A laser welding gun's body is open on one side, where its mirror is fitted. This part closes it against dust and argon at 0.5 bar. Positions in mm from the mirror's centre, along the beam then up.

- Area to be covered, corners in order: (-48.8, -25.9), (-34.5, 14), (-21, 16), (90, 16), (90, -16), (37, -16), (28.6, -37), (10.2, -33.5), (-23.4, -35.1).
- Tapped M3 holes at (67, 2), (32, -8), (28, -26), (0, -20), (-12, 8) and (-27, -18.9), at least 6 deep.
- A silicone gasket between, 0.5 thick, to be squeezed to 0.4.
- A gas groove runs 2 mm inside the lower edge.
- The gun gets laid on its side, so nothing may stick out. It is opened only for service.
- 400 a year.

The gas groove leaves a sealing land of only 2 mm, so the cover must be flat and stiff between its screws. I mill it from 6061 flat bar, 3 mm thick, which gives face, outline and screw seats to one datum. Thin folded sheet would bow between the screws, which are up to 79 mm apart along the upper edge.

Nothing may stand proud, so the six holes are countersunk at 90° for M3 heads. Each countersink is 1.7 mm deep and leaves 1.3 mm of metal under the head. An M3 × 8 screw then has 8 - 3 - 0.4 = 4.6 mm in the thread.

The outline follows the area to be covered, and the outer edge has a 0.8 mm chamfer, as it lies near the hand. Whether the narrow land holds the gas has to be shown by a leak test.

The part in FreeCAD (millimetres):

```python
"""Side cover."""

from math import cos, radians, sin, tan

import FreeCAD as App
import Part
from FreeCAD import Vector

CLEAR = {2.5: 2.9, 3: 3.4, 4: 4.5, 5: 5.5, 6: 6.6}  # clearance holes
SIDE_COVER_T = 3
RAKE = 20  # the grip stands 110 degrees from the beam
GRIP_X = Vector(cos(radians(RAKE)), -sin(radians(RAKE)), 0)  # to the trigger
GRIP_Z = Vector(-sin(radians(RAKE)), -cos(radians(RAKE)), 0)  # down the grip
MIRROR_LEAN = (90 - RAKE) / 2
GALVO_Z = Vector(-cos(radians(MIRROR_LEAN)), -sin(radians(MIRROR_LEAN)), 0)
GALVO_CLAMP_Z = 33
BARREL_HALF = 16
BARREL_END = 90
HEEL, CHIN = (-10, 41), (21, 28)  # ends of the head's slanted underside, across and down the grip
SIDE_SCREWS = [(67, 2), (32, -8), (28, -26), (0, -20), (-12, 8)]
JAW, NAPE, COVER_CHIN = 39.5, -37, 25  # front and back of the head, across the grip; where the cover's straight edge starts, down the grip
CROWN = [(-34.5, BARREL_HALF - 2, 2), (-21, BARREL_HALF, 30)]  # the head's top falls off toward its back: corners, with their blends


def outline(points):
    """The face of a polygon. Its corners are rounded by a point's third number."""
    corners = [Vector(p[0], p[1], 0) for p in points]
    bends = []  # start, middle and end of each corner's arc
    for i, point in enumerate(points):
        corner = corners[i]
        radius = point[2] if len(point) > 2 else 0
        back = (corners[i - 1] - corner).normalize()
        ahead = (corners[(i + 1) % len(corners)] - corner).normalize()
        half = back.getAngle(ahead) / 2
        inward = (back + ahead).normalize()
        bends.append((
            corner + back * (radius / tan(half)),
            corner + inward * (radius / sin(half) - radius),
            corner + ahead * (radius / tan(half)),
            radius,
        ))
    edges = []
    for (start, middle, end, radius), following in zip(bends, bends[1:] + bends[:1]):
        if radius:
            edges.append(Part.Arc(start, middle, end).toShape())
        edges.append(Part.LineSegment(end, following[0]).toShape())
    return Part.Face(Part.Wire(edges))


def by_grip(w, g):
    p = GRIP_X * w + GRIP_Z * g
    return p.x, p.y


GUN_BACK = [(*by_grip(NAPE, HEEL[1]), 3), *CROWN, (BARREL_END, BARREL_HALF), (BARREL_END, -BARREL_HALF), (37, -BARREL_HALF, 4.2)]
COVER_OUTLINE = [*GUN_BACK, (*by_grip(JAW, COVER_CHIN), 2), (*by_grip(*CHIN), 4.2), (*by_grip(*HEEL), 3)]
GALVO_CLAMP_AT = (GALVO_Z.x * GALVO_CLAMP_Z, GALVO_Z.y * GALVO_CLAMP_Z)  # the sixth screw, at the cover's tail

cover = outline(COVER_OUTLINE).extrude(Vector(0, 0, SIDE_COVER_T))
top_edges = [e for e in cover.Edges if e.BoundBox.ZMin > SIDE_COVER_T - 0.01]
cover = cover.makeChamfer(0.8, top_edges)

SINK_R = 3.36  # a 90 degree countersink is as deep as its radius
for x, y in (*SIDE_SCREWS, GALVO_CLAMP_AT):
    cover = cover.cut(Part.makeCylinder(CLEAR[3] / 2, SIDE_COVER_T, Vector(x, y, 0)))
    cover = cover.cut(Part.makeCone(0, SINK_R, SINK_R, Vector(x, y, SIDE_COVER_T - SINK_R)))

result = cover
Part.show(result)
```
